The gas cylinder on a welding cart stands in a rack of four upright steel tubes, and this part ties a front and a rear tube together on one side. The tubes are 30 x 30 mm, 220 mm apart between centres, and offer flush outer faces; a 5 mm plate that cradles the cylinder meets the tie's inner face between the tubes, its underside level with the tie's lower edge. A 250 N push at the rack's top, if this side takes it all, puts up to 62 N·m into each end of the tie, in its own plane. With two on each side, 1,200 are needed a year.

What counts here is stiffness in the plane of the rack's side, so the tie is a flat bar on edge: 250 mm long, 42 mm high and 5 mm thick. Its section modulus is 5 x 42² / 6 = 1,470 mm³, and 62 N·m gives 42 MPa.

The 250 mm length ends flush with the outer faces of both tubes, so nothing sticks out to catch a sleeve or a rope. The height gives a long vertical weld on each tube. At 5 mm the bar matches the cradle plate that is welded along its lower edge, and both heat alike.

S235 is cheap and welds easily to the tubes. The bar is laser cut with 1 mm corner radii and has no holes or bends, so all four are the same piece and fit either way round. It is powder coated with the finished rack.

The part in build123d (millimetres):

```python
"""Rack side rail."""

from build123d import *

RACK_L = 250
RACK_RAIL_T = 5
RACK_RAIL = 42
TOP = (Align.CENTER, Align.CENTER, Align.MAX)


def outline(points, plane=Plane.XY):
    """A sketch through corners (u, v) or (u, v, radius)."""
    with BuildSketch(plane) as sketch:
        Polygon(*[p[:2] for p in points], align=None)
        for u, v, radius in (p for p in points if len(p) > 2 and p[2]):
            fillet(sketch.vertices().sort_by_distance((u, v, 0))[0], radius)
    return sketch.sketch


def drilled(d, depth):
    Cylinder(d / 2, depth, align=TOP, mode=Mode.SUBTRACT)


def plate_with_holes(face, holes, thickness):
    """Holes: diameter and places."""
    with BuildPart() as plate:
        extrude(face, thickness, dir=(0, 0, 1))
        for d, places in holes:
            with Locations(*[(x, y, thickness) for x, y in places]):
                drilled(d, thickness)
    return plate.part


def panel(length, width, radius):
    return outline([(x * length / 2, y * width / 2, radius) for x, y in ((-1, -1), (1, -1), (1, 1), (-1, 1))])


def make_rack_side_rail():
    return plate_with_holes(panel(RACK_L, RACK_RAIL, 1), [], RACK_RAIL_T)


result = make_rack_side_rail() if callable(make_rack_side_rail) else make_rack_side_rail
```
